This is the upper half of an indoor robot's computer case, 300 a year for four years, closing on a base with a 66 × 100 mm rim; the datum is the rim's centre, level with the computer's top. Three computer ports face out at the −y end, at x = −19 and −1 (14.5 wide, 16 high) and 17.75 (16 wide, 13.5 high), and a 1.6 mm carrier board lies 17.5 mm up, clamped by M2.5 screws at (±24.5, −22.5) and (±24.5, 35.5). Its 7 mm high sockets take plugs from above: 8.5 × 15.8 mm at (−21, −8), 5.8 × 13.2 at (−21, 10), 8.5 × 7.9 at (−21, 24) and 5.8 × 10.7 at (14, −8), (14, 8) and (14, 24), and a header at (−8, 12) must stay open over 9 × 36; warm air must escape.

The stack sets the height. The sockets end at 17.5 + 1.6 + 7 = 26.1 mm, the roof's inner face lies at 26.5, and with a 2 mm roof the cover is 28.5 mm high. It is moulded in ABS with 1.5° of draft, which suits 1,200 pieces.

Four bosses reach down from the roof to the carrier board and clamp it at its screws.

The ports get notches open at the rim, 0.6 mm wider and 0.5 mm higher than each port, so the cover drops straight over them. The notches' sides lean 3°, so the mould shuts there without slides. The price is two slim posts between the ports, only about 1.2 mm wide at the rim, which need care in handling.

Each top opening leaves 0.8 mm round its socket. Seven slots of 2.5 × 14 mm above the ports let warm air out.

The part in CadQuery (millimetres):

```python
"""Controller cover."""

from math import radians, tan
import cadquery as cq

PIN_DRAFT = 0.6
CASE_WALL = 2
CASE_DRAFT = 1.5
CASE_CORNER = 5
BOSS_D = 6.6
BOARD = 1.6
NOTCH_DRAFT, NOTCH_DEEP = 3, 8  # the sides of a notch in a cover's rim lean, so that the mould shuts on a slope there
CONTROLLER = (66, 100)
CONTROLLER_COVER = 28.5
COMPUTER_HOLES = [(x, y) for x in (-24.5, 24.5) for y in (-22.5, 35.5)]  # Raspberry Pi pattern, 49 x 58
COMPUTER_PORTS = [(-19, 14.5, 16), (-1, 14.5, 16), (17.75, 16, 13.5)]  # two USB-A stacks and RJ45: place, width, height
CARRIER_LIFT = 17.5
CARRIER_HEADER = (-8, 12)
TOP_VENTS = [(x, -33, 2.5, 14) for x in range(-15, 16, 5)]
CONTROLLER_SOCKETS = {"bus": (-21, -8, 90), "ranger": (-21, 10, 90), "supply": (-21, 24, 90),
                      "buttons": (14, -8, 90), "lamps": (14, 8, 90), "servos": (14, 24, 90)}
SOCKETS = {"Signal": (10.7, 5.8, 7), "Ranger": (13.2, 5.8, 7), "Supply": (7.9, 8.5, 7), "Bus": (15.8, 8.5, 7)}
CONTROLLER_NOTCHES = [(x, -1, width + 0.6, high + 0.5) for x, width, high in COMPUTER_PORTS]


def cored_hole(d, height):
    """The room of a moulded hole from z = 0 up: d at its top, with draft below."""
    return cq.Solid.makeCone(d / 2 + height * tan(radians(PIN_DRAFT)), d / 2, height)


def rounded_block(length, width, corner, height, origin=(0, 0, 0)):
    """A drafted block with rounded corners, from its origin up."""
    outline = cq.Sketch().rect(length, width).vertices().fillet(corner)
    return cq.Workplane("XY", origin=origin).placeSketch(outline).extrude(height, taper=CASE_DRAFT)


def shell(size, height):
    """A drafted case half: its rim on z = 0, its closed side up."""
    outside = rounded_block(*size, CASE_CORNER, height).faces(">Z").edges().fillet(CASE_WALL + 0.5)
    room = (
        rounded_block(size[0] - 2 * CASE_WALL, size[1] - 2 * CASE_WALL, CASE_CORNER - CASE_WALL, height - CASE_WALL)
        .faces(">Z").edges().fillet(0.5)
    )
    return outside.cut(room)


def notch(size, x, side, width, high):
    """The room of a notch in the rim of a case half; it widens toward the rim."""
    rim = width / 2 + high * tan(radians(NOTCH_DRAFT))
    return (
        cq.Workplane("XZ", origin=(0, side * size[1] / 2, 0))
        .polyline([(x - rim, 0), (x + rim, 0), (x + width / 2, high), (x - width / 2, high)])
        .close()
        .extrude(NOTCH_DEEP / 2, both=True)
    )


def socket_kind(name):
    return "Supply" if "supply" in name else {"bus": "Bus", "ranger": "Ranger"}.get(name, "Signal")


def socket_windows(sockets):
    windows = []
    for name, (x, y, angle) in sockets.items():
        length, width = (size + 1.6 for size in SOCKETS[socket_kind(name)][:2])
        windows.append((x, y, width, length) if angle else (x, y, length, width))
    return windows


size = CONTROLLER
height = CONTROLLER_COVER
screws = COMPUTER_HOLES
boss_end = CARRIER_LIFT + BOARD
hole = 2.9
windows = [*socket_windows(CONTROLLER_SOCKETS), (*CARRIER_HEADER, 9, 36), *TOP_VENTS]
notches = CONTROLLER_NOTCHES

part = shell(size, height)

boss = height - CASE_WALL - boss_end
boss_cone = cq.Solid.makeCone(BOSS_D / 2 - 0.3, BOSS_D / 2 - 0.3 + boss * tan(radians(1)), boss)
part = part.union(
    cq.Workplane("XY", origin=(0, 0, boss_end)).pushPoints(screws).eachpoint(lambda loc: boss_cone.moved(loc))
)

for x, y, length, width in windows:
    part = part.cut(rounded_block(length, width, 0.5, CASE_WALL, origin=(x, y, height - CASE_WALL)))

for sizes in notches:
    part = part.cut(notch(size, *sizes))

pin = cored_hole(hole, height)
part = part.cut(cq.Workplane("XY").pushPoints(screws).eachpoint(lambda loc: pin.moved(loc)))

result = part
```
